Three coils of a motor winding end at a common star point, and this conductor joins them. Their 0.63 mm copper wires stand parallel to the motor's axis at radius 22.4 mm, at 0, −30 and −60 degrees, and are welded to it. It lies flat in a moulded insulating ring and is later buried in epoxy. Across those 60 degrees, other live conductors begin at radius 25 mm, and the ring's bore is at 19.8 mm. Each wire brings 4.5 A crest continuously and 14 A for short peaks, with the winding at up to 155 °C. The yearly need is 10,000.

The link has to carry phase current, take three welds and stay inside a narrow band of radius. Copper strip 0.5 mm thick does this, pierced and blanked at one stroke.

A strip 1.2 mm wide follows the 22.4 mm radius through all three wires. Its section is 0.6 mm², about twice the wire's 0.31 mm². At 4.5 A crest, or 3.2 A rms, that is 5.3 A/mm², so the link runs no hotter than the coils.

At each wire the strip widens to an eye of 2.9 mm with a 0.8 mm hole. The wire drops through with 0.17 mm to spare, and about 1 mm of copper round it feeds the weld. The eyes reach radius 23.9 mm, 1.1 mm short of the next conductors. Small fillets join eyes and strip.

CAD program (build123d, mm):

```python
"""Star link."""

from math import cos, dist, isclose, radians, sin
from build123d import *

SLOTS = 12
COIL_END_R = 22.4
FIRST_COIL_ANGLE, PHASES = 90, 3
LINK_T = 0.5
LINK_W = 1.2
LINK_EYE = 2.9
LINK_HOLE = 0.8


def polar(r, angle):
    return r * cos(radians(angle)), r * sin(radians(angle))


COIL_PITCH = 360 / SLOTS
COIL_ANGLES = [FIRST_COIL_ANGLE - k * COIL_PITCH for k in range(SLOTS)]
STAR_LINK = dict(arc=[(COIL_END_R, -k * COIL_PITCH) for k in range(PHASES)], eyes=[0, 1, 2], angles=[COIL_ANGLES[-PHASES]])


def link_outline(link, play=0):
    points = [polar(*point) for point in link["arc"]]
    eyes = [points[k] for k in link["eyes"]]
    with BuildSketch() as strip:
        SlotArc(Edge.make_three_point_arc(*points), LINK_W + 2 * play)
        with Locations(*eyes):
            Circle(LINK_EYE / 2 + play)
        necks = [v for v in strip.vertices() if any(isclose(dist((v.X, v.Y), eye), LINK_EYE / 2 + play, abs_tol=1e-4) for eye in eyes)
                 and isclose(Edge.make_three_point_arc(*points).distance_to(v), LINK_W / 2 + play, abs_tol=1e-4)]
        fillet(necks, LINK_T - play)
    return strip.sketch


link = STAR_LINK

with BuildPart() as strip:
    extrude(link_outline(link), amount=LINK_T)
    with Locations(*[polar(*link["arc"][k]) for k in link["eyes"]]):
        Hole(LINK_HOLE / 2)

result = strip.part
```
